- Job: carries the lidar and the nose shell ahead of a spray drone's frame.
- Datum: aircraft centre line at the height of the frame's top; x sideways, z up. All positions are in the plate's plane.
- Behind: four M5 spacers end at x ±60, z -32 and -82.
- In front: a lidar of 0.62 kg, 102 x 84 mm and 104 mm deep, centred at z -49, with M4 threads in its back at x ±36. Its two leads leave at its centre.
- Two camera leads pass at x 0, z -118, in a grommet for a 22 mm hole.
- The nose shell, 2.5 mm thick at its seats, is held by M4 screws from the front at (±169, -36) and (±112, -130).
- Room inside the nose: x ±179 at z -70, ±160 at z -140.
- Rotor vibration, damp air, 2 g landings.
- 300 a year.

Everything here bolts to one plane, so a flat plate does the job: 4 mm 6061-T6, laser cut, tapped and anodised.

The thickness comes from the nose screws. M4 has a pitch of 0.7 mm, so 4 mm gives more than five turns without inserts or nuts that nobody could reach behind the plate. The lidar weighs only 12 N at 2 g and would accept less.

The outline is 354 x 132 mm, with the lower corners cut off to follow the narrowing nose. Spacer holes are 5.5 mm and lidar holes 4.5 mm. The lidar is screwed on from behind before the plate goes onto its spacers. Two 22 mm holes pass the leads.

Two five-sided windows, one on each side, together take out about 0.12 kg, over a quarter of the blank. They leave 15 mm or more to the centres of the nearest holes.

The model, in CadQuery:

```python
"""Sensor plate, drawn lying flat: x is the brief's x, y is the brief's z, and z points forward from the plate's back face."""

import cadquery as cq

CLEAR = {3: 3.4, 4: 4.5, 5: 5.5, 6: 6.6, 8: 9}
SIDES = (1, -1)


def corners(u, v):
    return [(u, v), (-u, v), (-u, -v), (u, -v)]


DECK_T, FRAME_H = 4, 106
BEAM_PAD_Z = 25
BEAM_Z = -(DECK_T + FRAME_H / 2)
BEAM_PADS = [(x, BEAM_Z + z) for x, z in corners(60, BEAM_PAD_Z)]
LIDAR_Z = -49
SENSOR_PLATE_T, SENSOR_HOLE_D, CAMERA_LEAD_Z = 4, 22, -118
SENSOR_PLATE = [(177, -8), (177, -70), (118, -140), (-118, -140), (-177, -70), (-177, -8)]
NOSE_SEATS = [(s * x, z) for x, z in ((169, -36), (112, -130)) for s in SIDES]
LIDAR_SEATS = [(s * 36, LIDAR_Z) for s in SIDES]

window = (
    cq.Workplane("XY")
    .polyline([(78, -22), (152, -22), (152, -72), (112, -112), (78, -112)])
    .close()
    .extrude(SENSOR_PLATE_T)
    .edges("|Z")
    .fillet(10)
)

plate = (
    cq.Workplane("XY")
    .polyline(SENSOR_PLATE)
    .close()
    .extrude(SENSOR_PLATE_T)
    .edges("|Z")
    .fillet(5)
    .faces(">Z")
    .workplane(origin=(0, 0, 0))
    .pushPoints(NOSE_SEATS)
    .hole(4)
    .pushPoints(BEAM_PADS)
    .hole(CLEAR[5])
    .pushPoints(LIDAR_SEATS)
    .hole(CLEAR[4])
    .pushPoints([(0, z) for z in (LIDAR_Z, CAMERA_LEAD_Z)])
    .hole(SENSOR_HOLE_D)
    .cut(window)
    .cut(window.mirror("YZ"))
)

result = plate
```
